- Holds a steering servo over the axle housing of a mobile robot, horn downward.
- Datum: the horn's axis (x = y = 0) and the servo's upper face (z = 0).
- Servo: case from y = -37.6 to 13 and x = ±17.8; lugs for M2.5 screws at x = ±15, y = -8 and -30, with nuts behind them.
- Housing: two upright faces with screw holes for 2.9 mm tapping screws. One faces forward at y = -40, holes at z = -55.5, x = -4.5 and 6.5. The other faces back at y = 15, holes at z = -48.5, x = -11.5 and -0.5. Below these a ledge of the housing juts out backward, its top at z = -53.5, from x = -8.5 to 6.5.
- Load: a link pulls with 108 N along x, either way, at y = -26, z = -44.5.
- Room: a shock absorber stands beyond x = 12 where y is over 5. At full axle travel a frame plate comes down to z = 4 between x = 5 and 8.
- Dry and dusty; 4 needed yearly.

Two upright faces and a flat servo top suggest a bridge: a web on the servo with a leg down to each face. I cut it from 2 mm 5052 sheet and bend it twice with an inner radius of 2 mm, which this alloy takes without cracking. Two millimetres also leaves 2 mm under the frame plate at full travel.

The link pulls along x, and both legs lie in that plane, so they are loaded edge-on. The front leg is nearer and takes 108 x 42 / 57 = 80 N. With 44.5 mm of lever and a width of 32 mm it sees about 10 MPa. The rear leg carries less and is 22 mm wide. It ends at x = 5, clear of the shock.

The legs stand 55 mm apart inside, which leaves about 2 mm at each end of the case. A window between the four lug screws saves weight where the servo itself closes the web.

The part in FreeCAD (millimetres):

```python
"""Steering bracket."""

import FreeCAD as App
import Part
from FreeCAD import Vector
import math

Y = Vector(0, 1, 0)
Z = Vector(0, 0, 1)
SIDES = (1, -1)
CLEAR = {2: 2.4, 2.5: 2.9, 3: 3.4, 4: 4.5}  # clearance holes, ISO 273
BRACKET_T = 2
STEER_SERVO = Vector(45, 0, 16)  # middle of the horn's face, from the middle of the axle; only its height counts here
STEER_FRONT, STEER_REAR, LEG_SCREW = -40, 15, 5.5
STEER_LEGS = [(Vector(1, STEER_FRONT, -1), Y * -1, 32), (Vector(-6, STEER_REAR, 6), Y, 22)]  # middle of its screws (x and y from the horn's axis, z from the middle of the axle), outward way, width; the rear one clears the shock
SERVO_T = 35.5
HORN_H = 3
SERVO_DEEP = SERVO_T + HORN_H
LUG_X = 15
LUG_ROWS = (-8, -30)
SIDE_LUGS = [(s * LUG_X, y) for s in SIDES for y in LUG_ROWS]


def block(x0, x1, y0, y1, z0, z1, r=0):
    corner = Vector(min(x0, x1), min(y0, y1), min(z0, z1))
    box = Part.makeBox(abs(x1 - x0), abs(y1 - y0), abs(z1 - z0), corner)
    if r:
        upright = [e for e in box.Edges if abs(e.CenterOfMass.z - (z0 + z1) / 2) < 1e-6]
        box = box.makeFillet(r, upright)
    return box


def drilled(holes):
    """Holes given as (mouth, way, diameter, depth)."""
    return [Part.makeCylinder(d / 2, depth, mouth, way) for mouth, way, d, depth in holes]


def fold(middle, out, up, width, t):
    """A right-angled bend, of inner radius t; middle lies where the two inner faces would meet."""
    across = up.cross(out) * width
    centre = middle + (up - out) * t - across * 0.5
    diagonal = (out - up) * math.sqrt(0.5)
    inner = Part.Arc(centre - up * t, centre + diagonal * t, centre + out * t)
    outer = Part.Arc(centre + out * (2 * t), centre + diagonal * (2 * t), centre - up * (2 * t))
    bend = Part.Wire([
        inner.toShape(),
        Part.LineSegment(centre + out * t, centre + out * (2 * t)).toShape(),
        outer.toShape(),
        Part.LineSegment(centre - up * (2 * t), centre - up * t).toShape(),
    ])
    return Part.Face(bend).extrude(across)


def flange(middle, out, up, width, height, t, r=2):
    """A bend and the leg that rises from it to height above the web's inner face, with corners of radius r."""
    side = up.cross(out) * (width / 2)
    low, high = middle + up * t, middle + up * height
    outline = Part.makePolygon([low - side, low + side, high + side, high - side, low - side])
    leg = Part.Face(outline).extrude(out * t)
    corners = [e for e in leg.Edges
               if abs((e.CenterOfMass - middle).dot(up) - height) < 1e-6 and abs(e.Length - t) < 1e-6]
    return [fold(middle, out, up, width, t), leg.makeFillet(r, corners)]


top, t = STEER_SERVO.z + SERVO_DEEP, BRACKET_T
plate = block(-LUG_X - 4.5, LUG_X + 4.5, LUG_ROWS[1] - 4.5, LUG_ROWS[0] + 6, 0, t, r=2)
parts, cuts = [], []
for leg, out, width in STEER_LEGS:
    parts.append(block(leg.x - width / 2, leg.x + width / 2, leg.y - out.y * t, sum(LUG_ROWS) / 2, 0, t))
    parts += flange(Vector(leg.x, leg.y, 0), out, Z * -1, width, top - leg.z + 4.5, t)
    cuts += drilled([(leg + Vector(s * LEG_SCREW, 0, -top), out, CLEAR[3], t) for s in SIDES])
cuts.append(block(4.5 - LUG_X, LUG_X - 4.5, *LUG_ROWS, 0, t, r=3))
cuts += drilled([(Vector(x, y, 0), Z, CLEAR[2.5], t) for x, y in SIDE_LUGS])

bracket = plate.multiFuse(parts).removeSplitter()
result = bracket.cut(cuts).removeSplitter()
Part.show(result)
```
